A servo's second gear must turn round a fixed hood that covers the motor's pinion. Sizes in mm, heights from the wheel's underside.

- The hood, 6.2 across, stands on the gear's own axis and ends at 3.9.
- Driving pinion: 11 teeth, module 0.3, shift +0.45, 20 degrees, 9.0 away, teeth from -0.35 to 1.7. Ratio about 4.45.
- The gear must carry a 9-tooth steel pinion on the same axis above the hood. That pinion's lower end is at 3.95; its shortened teeth are 4.18 over the tips and its full teeth start at 5.8.
- Also on the axis 9.0 away: a 7.8 pinion from 1.75 upward, and a 14.9 wheel from 6.15.
- Another wheel passes below -0.35.
- Torque 0.16 N m at stall; 535 rpm; greased.
- 100,000 a year.

The teeth belong at the bottom and the pinion at the top, with a fixed hood between, so the part becomes a hat.

The brim has 49 teeth of module 0.3, 1.4 mm thick. A shift of -0.45 balances the driving pinion's and keeps the centres at 9.0 mm. The force there is only 0.16 / 0.00735, about 22 N.

The crown is 9.4 mm outside and 7.0 mm inside. That leaves 0.4 mm to the hood, 0.4 mm to the 7.8 mm pinion beside it, and a 1.2 mm wall. At 5.8 mm high it stays 0.35 mm under the large wheel.

Its top is a web 1.85 mm thick with a reamed 4.1 mm hole. The steel pinion's shortened teeth bite 0.08 mm into it on the diameter and turn with it.

Brass from bar suits this: it is turned in two set-ups and takes the bite of the steel teeth. The brim is hobbed on the reamed hole, so teeth and pinion share one axis.

CAD program (build123d, mm):

```python
"""Wheel 2."""

import math
from build123d import *

LEAD_IN = 0.3
MOTOR_PINION = (0.3, 9, 0.4)
PINION_1, WHEEL_2 = (0.3, 11, 0.45), (0.3, 49, -0.45)
PINION_2 = (0.4, 9, 0.4)
PINION_3 = (0.5, 13, 0.31)
PRESSURE_ANGLE, ROOT_ROUND, PINION_BACKLASH, WHEEL_BACKLASH = 20, 0.3, 0.01, 0.04
TOOTH_CHAMFER = 0.1
WHEEL_2_T = 1.4
HAT_H = 5.8
HAT_D = 9.4
HAT_BORE = 7.0
HAT_WEB = 1.85
HOLE_2_D = 4.1


def tan(degrees):
    return math.tan(math.radians(degrees))


def polar(radius, degrees):
    return radius * math.cos(math.radians(degrees)), radius * math.sin(math.radians(degrees))


def tip_d(gear):
    module, teeth, shift = gear
    return module * (teeth + 2 + 2 * shift)


def root_d(gear):
    module, teeth, shift = gear
    return module * (teeth - 2.5 + 2 * shift)


def backlash(gear):
    return PINION_BACKLASH if gear in (MOTOR_PINION, PINION_1, PINION_2, PINION_3) else WHEEL_BACKLASH


def tooth_gaps(gear):
    """The gaps of an involute gear that has a tooth on +x."""
    module, teeth, shift = gear
    pitch_r, root_r, rim_r, round_r = module * teeth / 2, root_d(gear) / 2, tip_d(gear) / 2 + 0.05 * module, ROOT_ROUND * module
    base_r = pitch_r * math.cos(math.radians(PRESSURE_ANGLE))
    involute = lambda r: math.sqrt(max((r / base_r) ** 2 - 1, 0)) - math.acos(min(base_r / r, 1))
    half_tooth = (module * (math.pi / 2 + 2 * shift * tan(PRESSURE_ANGLE)) - backlash(gear)) / (2 * pitch_r) + involute(pitch_r)
    half_gap = lambda r: 180 / teeth - math.degrees(half_tooth - involute(r))
    radii = [root_r + round_r + (rim_r - root_r - round_r) * k / 6 for k in range(7)]
    half_root = half_gap(radii[0]) - math.degrees(round_r / root_r)
    with BuildSketch() as gap:
        with BuildLine():
            for side in (1, -1):
                Spline(*[polar(r, side * half_gap(r)) for r in radii])
                RadiusArc(polar(root_r, side * half_root), polar(radii[0], side * half_gap(radii[0])), side * 1.1 * round_r)
            ThreePointArc(polar(root_r, half_root), (root_r, 0), polar(root_r, -half_root))
            Polyline(polar(rim_r, half_gap(rim_r)), (rim_r + module, 0), polar(rim_r, -half_gap(rim_r)))
        make_face()
    with BuildSketch() as gaps:
        with PolarLocations(0, teeth, start_angle=180 / teeth):
            add(gap.sketch)
    return gaps.sketch


def half_section(points):
    """Half the section of a round piece, from (radius, height) corners."""
    with BuildSketch(Plane.XZ) as section:
        with BuildLine():
            Polyline(*points, close=True)
        make_face()
    return section.sketch


def wheel_profile(gear, thickness):
    rim, c = tip_d(gear) / 2, TOOTH_CHAMFER
    return [(rim - c, 0), (rim, c), (rim, thickness - c), (rim - c, thickness)]


def hat_profile():
    return [*wheel_profile(WHEEL_2, WHEEL_2_T), (HAT_D / 2, WHEEL_2_T), (HAT_D / 2, HAT_H - LEAD_IN), (HAT_D / 2 - LEAD_IN, HAT_H)]


def spur(gear, outside, inside):
    """A turned blank with its teeth."""
    blank, gaps, height = half_section([*outside, *inside]), tooth_gaps(gear), outside[-1][1]
    with BuildPart() as part:
        revolve(blank, Axis.Z)
        extrude(gaps, amount=height, dir=(0, 0, 1), mode=Mode.SUBTRACT)
    return part.part


def led_in_bore(d, z0, z1, c=TOOTH_CHAMFER):
    """A reamed hole from z0 to its chamfered mouth at z1."""
    return [(d / 2 + c, z1), (d / 2, z1 - c), (d / 2, z0)]


hollow = [(HAT_BORE / 2, HAT_H - HAT_WEB), (HAT_BORE / 2, LEAD_IN), (HAT_BORE / 2 + LEAD_IN, 0)]

result = spur(WHEEL_2, hat_profile(), [*led_in_bore(HOLE_2_D, HAT_H - HAT_WEB, HAT_H), *hollow])
```
